In the rear bay of a quadcopter the video transmitter must sit above the battery's two leads. Two supports carry it, one on each side of the centre line. Datum: bay centre on the deck, y lengthwise; sizes in mm.

- One kind of transmitter has M3 holes at (±10, ±10) and is screwed down from above.
- The other has holes at (±12.75, ±12.75) for M1.6 × 10 screws, which come from below through the 2 thick deck.
- The supports have their own M2 × 6 screws from below, at (±7, ±5). These must stay in place whichever transmitter is fitted.
- Two leads, each 4.5 thick, run lengthwise along the centre line, side by side under the board.
- The deck's edge lies at about x = ±15.
- The load is only a board of about 20 g at 8 g.
- 1,600 supports a year; the same piece should fit either side.

With under 2 N to carry, the holes and the leads settle the shape. The rail is milled from aluminium 6061-T6 plate, which holds small threads that are used again and again.

It is 5 mm high. That clears the 4.5 mm leads, gives the M3 screws 5 mm of thread, and takes the 4 mm of M2 screw that comes through the deck without letting it stand out on top. The inner edges lie 4.8 mm from the centre line, so two rails leave a 9.6 mm channel for 9 mm of leads.

Each rail has two M2 threads for itself, two M3 threads for the one transmitter and two plain 1.8 mm holes for the other's screws. All six are separate, so the rail stays fixed when the board changes.

In the middle it is 4.4 mm wide, enough to hold the M2 threads, and it spreads towards the ends to reach the outer patterns. The outline is symmetrical fore and aft, so the same rail turned round fits the other side.

The model, in CadQuery:

```python
"""Transmitter rail. A 20 x 20 transmitter screws into its M3 threads; a 25.5 x 25.5 one takes its own M1.6 screws from below, through deck and rail."""

import cadquery as cq

M3 = 3
M2 = 2
M1_6_CLEAR = 1.8
MINI_STACK = 20  # flight controller and transmitter pattern 20 x 20, M3
VTX = 25.5  # transmitter pattern 25.5 x 25.5, M1.6
RAIL_H = 5
RAIL_GAP = 9.6  # between the two rails, where the 12 AWG battery pair (4.5 each) runs under the transmitter
RAIL_HALF = [(9.2, 6, 2), (12.6, 7.3, 2.6), (15, 11.3, 3), (15, 15, 2.2), (10, 15, 3), (7, 13, 3), (RAIL_GAP / 2, 7.5, 3)]
RAIL_SCREW = (7, 5)  # its own two M2 screws, which leave both transmitter patterns free


def rounded_plate(corners, height):
    """A plate with rounded corners."""
    plate = cq.Workplane("XY").polyline([c[:2] for c in corners]).close().extrude(height)
    for x, y, r in corners:
        plate = plate.edges(cq.selectors.NearestToPointSelector((x, y, height / 2))).fillet(r)
    return plate


RAIL_M2, RAIL_M3, RAIL_M1_6 = [[(x, y), (x, -y)] for x, y in (RAIL_SCREW, (MINI_STACK / 2, MINI_STACK / 2), (VTX / 2, VTX / 2))]

rail = rounded_plate(RAIL_HALF + [(x, -y, r) for x, y, r in reversed(RAIL_HALF)], RAIL_H)
for centres, d in ((RAIL_M2, M2), (RAIL_M3, M3), (RAIL_M1_6, M1_6_CLEAR)):
    rail = rail.cut(cq.Workplane("XY").pushPoints(centres).circle(d / 2).extrude(RAIL_H))

result = rail
```
